Holds a plug-in curtain motor under its track. Positions from the motor's middle, heights from its top face, mm.

- Motor top: 1.8 thick, windows 9 wide (x) and 4.6 long (y), centred at y -25 and 19.5. It is pushed up from below and must catch by itself.
- This part slides on a fixed cover at height 2.3, which has openings 8.3 wide over the windows. Release is 2 mm toward +y.
- A bearing boss 19.4 across stands through the cover at (0, -8.5).
- Fixed parts above leave room up to height 7.0; the front wall is at y -30.5.
- A 4 mm coil spring along y, centred at height 4.4, pushes toward -y from y 20.
- A thumb tab lies on top at height 4.6, with 2.5 holes at (±3.2, -23.5).
- Holds 0.5 kg, plus a 30 N pull on the cord.
- 50,000 a year.

Two hooks on one sliding plate catch both windows together. Acetal slides dry and survives repeated snapping, and it can be moulded in one piece.

The plate is 2.2 mm thick and passes round the bearing boss as a ring, with a slot lengthened for the 2 mm stroke. Each hook is about 2.1 mm thick and 7 to 8 mm wide. Its nose reaches 1.1 mm under the motor's top, so the stroke clears it with 0.9 mm to spare. A ramp below the nose pushes the latch back as the motor rises.

If one hook took all 35 N, its stem would see about 14 MPa, bending included.

The noses are undercuts. A window through the plate above each one lets the mould's steel come down to form the ledge, so no slide is needed. Hooks and windows lean 4 degrees where the steel shuts.

A raised block and a small peg hold the spring's end. Two 2.6 mm pegs press into the thumb tab.

The part in build123d (millimetres):

```python
"""Latch. Heights count from the motor's underside; its top face, the brief's datum, lies at z = 89.5."""

import math
from build123d import *

DRAFT = 1
SHUT_DRAFT = 4
PLASTIC_GRIP = 0.1
CASE_L = 65
CASE_H = 80
CASE_WALL = 2
CAP_H = 9.5
CAP_TOP = 1.8
CAP_Z = CASE_H + CAP_H
OUT = (0, -8.5)  # axis of the bearing boss
LATCH_YS, LATCH_WINDOW = (-25, 19.5), (9, 4.6)
B688 = (8, 16, 5, 10.6)
NECK_ROOT = -CASE_L / 2 + CASE_WALL
SEAT_WALL = 1.7
LATCH_Z, LATCH_T, LATCH_W, LATCH_TRAVEL, LATCH_BACK = 91.9, 2.2, 26.4, 2, 20
HOOK_W, HOOK_T, HOOK_NOSE, HOOK_TIP = 8, 2.2, 1.3, 85
HOOK_LEDGE = CAP_Z - CAP_TOP - 0.25
LATCH_PEGS = [(-3.2, -23.5), (3.2, -23.5)]
PEG_D = 2.5
SPRING_D = 4
SPRING_Z, SPRING_PEG = LATCH_Z + SPRING_D / 2, (2.4, 4, 2)  # width, length and height


def level(z):
    return Plane.XY.offset(z)


def oblong(width, length, radius=0, at=(0, 0)):
    with BuildSketch(mode=Mode.PRIVATE) as outline:
        with Locations(at):
            RectangleRounded(width, length, radius) if radius else Rectangle(width, length)
    return outline.sketch


def between(x0, x1, y0, y1, radius=0):
    return oblong(abs(x1 - x0), abs(y1 - y0), radius, ((x0 + x1) / 2, (y0 + y1) / 2))


def polygon(points):
    face = Face(Wire.make_polygon(points))
    return face if face.normal_at().Z > 0 else Face(Wire.make_polygon(points[::-1]))


def prism(outline, z0, z1, draft=DRAFT, on=Plane.XY):
    """A sketch drawn from z0 to z1 of the plane; it narrows by the draft on its way."""
    face = outline.faces()[0]
    face = face if face.normal_at().Z > 0 else -face
    solid = Solid.extrude(face, (0, 0, abs(z1 - z0)))
    if draft:
        solid = solid.draft([wall for wall in solid.faces() if abs(wall.normal_at().Z) < 0.5], Plane.XY, draft)
    return on.location * Pos(0, 0, z0) * (solid if z1 > z0 else solid.mirror(Plane.XY))


def pad(outline, z0, z1, draft=DRAFT, on=Plane.XY, mode=Mode.ADD):
    add(prism(outline, z0, z1, draft, on), mode=mode)


def boss(places, d, z0, z1, draft=DRAFT, on=Plane.XY, mode=Mode.ADD):
    """Round bosses, d across at z0, that narrow by the draft toward z1."""
    height = abs(z1 - z0)
    for x, y in places:
        base = Plane(on.from_local_coords((x, y, z0)), x_dir=on.x_dir, z_dir=on.z_dir * (1 if z1 > z0 else -1))
        tip = d / 2 - height * math.tan(math.radians(draft))
        add(Solid.make_cone(d / 2, tip, height, base) if draft else Solid.make_cylinder(d / 2, height, base), mode=mode)


ALONG = Plane.XZ  # upright sketches across y; its z is -y
SIDE = Plane.YZ  # upright sketches along y; its z is x


def hook_face(y):
    return y - LATCH_WINDOW[1] / 2 + 0.2


def hook_sides():
    """Both hooks narrow toward their tips."""
    half = [(HOOK_W / 2 + (z - LATCH_Z) * math.tan(math.radians(SHUT_DRAFT)), z) for z in (HOOK_TIP, LATCH_Z + LATCH_T)]
    return prism(polygon(half + [(-x, z) for x, z in half[::-1]]), -CASE_L / 2, CASE_L / 2, 0, ALONG)


def nose_window(y):
    """The way of the steel that forms a hook's ledge; it widens upward from the nose."""
    face, top = hook_face(y), LATCH_Z + LATCH_T
    lean = (top - HOOK_LEDGE) * math.tan(math.radians(SHUT_DRAFT))
    return prism(polygon([(face, HOOK_LEDGE), (face, top), (face - HOOK_NOSE - lean, top), (face - HOOK_NOSE, HOOK_LEDGE)]), -HOOK_W, HOOK_W, 0, SIDE) & hook_sides()


def spring_peg():
    return between(-SPRING_PEG[0] / 2, SPRING_PEG[0] / 2, LATCH_BACK, LATCH_BACK + SPRING_PEG[1])


top, ring = LATCH_Z + LATCH_T, B688[1] / 2 + SEAT_WALL
with BuildPart() as latch:
    with BuildSketch(level(LATCH_Z)):
        with Locations((0, OUT[1] - LATCH_TRAVEL / 2)):
            SlotCenterToCenter(LATCH_TRAVEL, LATCH_W, 90)
        add(between(-7, 7, NECK_ROOT + 0.12, LATCH_BACK, 1))
        with Locations((0, OUT[1] - LATCH_TRAVEL / 2 + 0.2)):
            SlotCenterToCenter(LATCH_TRAVEL, 2 * ring + 0.4, 90, mode=Mode.SUBTRACT)
    extrude(amount=LATCH_T)
    for y in LATCH_YS:
        face = hook_face(y)
        hook = polygon([(face, LATCH_Z), (face, HOOK_LEDGE), (face - HOOK_NOSE, HOOK_LEDGE), (face - HOOK_NOSE, HOOK_LEDGE - 0.5), (face + 0.3, HOOK_TIP),
                        (face + HOOK_T - 0.1, HOOK_TIP), (face + HOOK_T, LATCH_Z)])  # with its lead-in ramp
        add(prism(hook, -HOOK_W, HOOK_W, 0, SIDE) & hook_sides())
        add(nose_window(y), mode=Mode.SUBTRACT)
    pad(between(-3, 3, LATCH_BACK - 2, LATCH_BACK), top, top + LATCH_T, 0)  # the spring bears here
    pad(spring_peg(), SPRING_Z - SPRING_PEG[2] / 2, SPRING_Z + SPRING_PEG[2] / 2, 0)
    boss(LATCH_PEGS, PEG_D + PLASTIC_GRIP, top, top + LATCH_T - 0.1, 0)

result = latch.part
```
